A push-along toy rolls on four of these, on hard floors and low carpet, without marking them. Each is pushed by hand onto a hub with a 23.5 mm rim and a ridge in the middle, 26.4 mm across and 8.9 mm wide, and must stay on with no glue. From the tyre's middle plane the toy's flank is 8.45 mm away; the axle is 20 mm above the floor, in an arch of 22 mm radius. One wheel may have to carry 129 N when a child leans on the toy, whose weight should stay low. At four per toy, the yearly need is 400,000.

A soft TPE grips the floor without marking it and stretches enough to need no glue. The bore is 22.8 mm, 3 % under the rim, and an inner hollow 8.9 mm wide drops over the hub's ridge and locks there. At 14.5 mm wide, the tyre clears the toy's flank by 1.2 mm.

The hollow also saves about 4 g. How deep it can go is set by the mould. It has two halves and no side slides, so the tyre has to stretch off its core: from 22.8 to 33.6 mm, or 47 %. That leaves 3.2 mm under the tread and 2.8 mm in the side walls.

The outside is 40 mm across with 3.5 mm shoulders. Three grooves 0.4 mm deep and slanted cuts form the tread, shallow enough to strip from both halves. The mould parts in the middle groove, which hides the line.

The model, in build123d:

```python
"""Tyre."""

import math
from build123d import *

TYRE_D = 40
TYRE_W = 14.5
TYRE_WALL, TREAD_WALL = 2.8, 3.2  # the bead stretches by less than half to leave the mould's core
TYRE_BORE = 22.8  # 3 % under the hub; drawn unstretched
SHOULDER_R, BEAD_R, HOLLOW_R = 3.5, 1.2, 2
TREAD_W, TREAD_DEEP, GROOVE_W, SIPES, SIPE_ANGLE = 8, 0.4, 0.7, 40, 30


def about(middle, width):
    return middle - width / 2, middle + width / 2


outer, seat = TYRE_D / 2, TYRE_BORE / 2
with BuildPart() as tyre:
    with BuildSketch(Plane.XZ) as profile:
        with Locations((seat, 0)):
            Rectangle(outer - seat, TYRE_W, align=(Align.MIN, Align.CENTER))
        fillet(profile.vertices().group_by(Axis.X)[-1], SHOULDER_R)
        fillet(profile.vertices().group_by(Axis.X)[0], BEAD_R)
        with Locations((outer - TREAD_WALL, 0)):  # hollow
            RectangleRounded(outer, TYRE_W - 2 * TYRE_WALL, HOLLOW_R, align=(Align.MAX, Align.CENTER), mode=Mode.SUBTRACT)
        with Locations([(outer, z) for z in (0, *about(0, TREAD_W))]):
            Rectangle(2 * TREAD_DEEP, GROOVE_W, mode=Mode.SUBTRACT)
    revolve()
    sipe = Solid.make_box(2, GROOVE_W, TREAD_W / 2 / math.cos(math.radians(SIPE_ANGLE)), Plane((outer - TREAD_DEEP + 0.1, -GROOVE_W / 2, 0)))
    with PolarLocations(0, SIPES):
        add([sipe.rotate(Axis.X, SIPE_ANGLE), sipe.rotate(Axis.X, 180 - SIPE_ANGLE).rotate(Axis.Z, 180 / SIPES)], mode=Mode.SUBTRACT)

result = tyre.part
```
